In a two-finger gripper this lever carries one finger and drives the other finger's lever at 1:1. It turns on a 4.03 mm brass sleeve; the finger hangs on a second such sleeve, 33.5 mm away. The other lever's pivot is 28.75 mm to the side, square to the gripper's length. The drive pinion has 10 teeth of module 1.25, shifted by 0.4, and sits 21.1 mm away, 16° off straight back and toward the other lever. The lever swings from 12° to 88° outward from straight ahead. On both pivots it has 2.7 mm between two washers, and the pinion's face covers that height. The pinion normally gives 0.14 N m, and 0.4 if its clutch seizes. Twenty a year are wanted.

Two equal wheels at 28.75 mm centres and module 1.25 have 23 teeth each, so lever and gear become one flat piece of 2.5 mm 5052-H32. The blank is laser-cut, both eyes are reamed to 4.1 mm to run on the 4.03 mm sleeves, and the teeth are milled, since they must roll on two partners.

Only part of the rim ever meets a partner. Seen from the lever, the other crank moves from 102° to 178° and the pinion from 176° to 251°. I cut 15 gaps, from 65° to 285°, which leaves over 30° to spare at both ends. The rest is a plain rim of 15 mm radius.

The lever itself is a bar 9 mm wide.

With the clutch seized, the tooth force is 0.4 × 2.3 / 0.0144 = 64 N. Over 2.5 mm of face that bends a tooth at 64 / (2.5 × 1.25 × 0.33) = 62 MPa, which the sheet takes.

The model, in CadQuery:

```python
"""Driven crank. The pinion turns it, and it turns the other crank. The origin is its own pivot, and x runs to the finger's."""

from math import acos, cos, degrees, pi, radians, sin, tan
import cadquery as cq

PLATE_T = 2.5
MODULE = 1.25
CRANK_TEETH = 23
BACKLASH = 0.12
LINK_L = 33.5
LINK_POSE = 14.5
CRANK_BAR_W = 9
CRANK_RIM = 15
LINK_HOLE = 4.1


def polar(r, angle, centre=(0, 0)):
    return centre[0] + r * cos(radians(angle)), centre[1] + r * sin(radians(angle))


def gear(teeth, shift, backlash, first):
    """An involute wheel, 20 degrees, with a tooth centred on the angle first."""
    r, attack = MODULE * teeth / 2, radians(20)
    base, root, tip = r * cos(attack), r + MODULE * (shift - 1.25), r + MODULE * (shift + 1)
    at_pitch = (MODULE * (pi / 2 + 2 * shift * tan(attack)) - backlash) / (2 * r) + tan(attack) - attack

    def half(radius):
        a = acos(min(base / radius, 1))
        return degrees(at_pitch - tan(a) + a)

    middle = (2 * base + tip) / 3
    wheel = cq.Workplane("XY").moveTo(*polar(root, first - half(base)))
    for k in range(teeth):
        mid = first + k * 360 / teeth
        wheel = (
            wheel.lineTo(*polar(base, mid - half(base)))
            .threePointArc(polar(middle, mid - half(middle)), polar(tip, mid - half(tip)))
            .lineTo(*polar(tip, mid + half(tip)))
            .threePointArc(polar(middle, mid + half(middle)), polar(base, mid + half(base)))
            .lineTo(*polar(root, mid + half(base)))
            .lineTo(*polar(root, mid + 360 / teeth - half(base)))
        )
    return wheel.close().extrude(PLATE_T)


def tooth_gaps(tooth, start, end):
    """The angles of a crank's gaps from start to end, if a tooth lies at the angle given."""
    step = 360 / CRANK_TEETH
    low, high = (round((a - tooth) / step - 0.5) for a in (start, end))
    return [tooth + step * (k + 0.5) for k in range(low, high + 1)]


def fan(start, end):
    points = [(0, 0), *[polar(2 * CRANK_RIM, start + (end - start) * k / 4) for k in range(5)]]
    return cq.Workplane("XY").polyline(points).close().extrude(PLATE_T)


gaps = tooth_gaps(90 + LINK_POSE, 62, 282)

half = 180 / CRANK_TEETH
wheel = gear(CRANK_TEETH, 0, BACKLASH, gaps[0] + half)
rim = cq.Workplane("XY").circle(CRANK_RIM).extrude(PLATE_T)
bar = (
    cq.Workplane("XY")
    .center(LINK_L / 2, 0)
    .slot2D(LINK_L + CRANK_BAR_W, CRANK_BAR_W)
    .extrude(PLATE_T)
)

result = (
    cq.Workplane("XY")
    .circle(MODULE * (CRANK_TEETH / 2 + 1))
    .extrude(PLATE_T)
    .intersect(fan(gaps[0], gaps[-1]))
    .union(rim)
    .union(bar)
    .cut(fan(gaps[0] - half, gaps[-1] + half).cut(wheel))
    .pushPoints([(0, 0), (LINK_L, 0)])
    .circle(LINK_HOLE / 2)
    .cutBlind(PLATE_T)
)
```
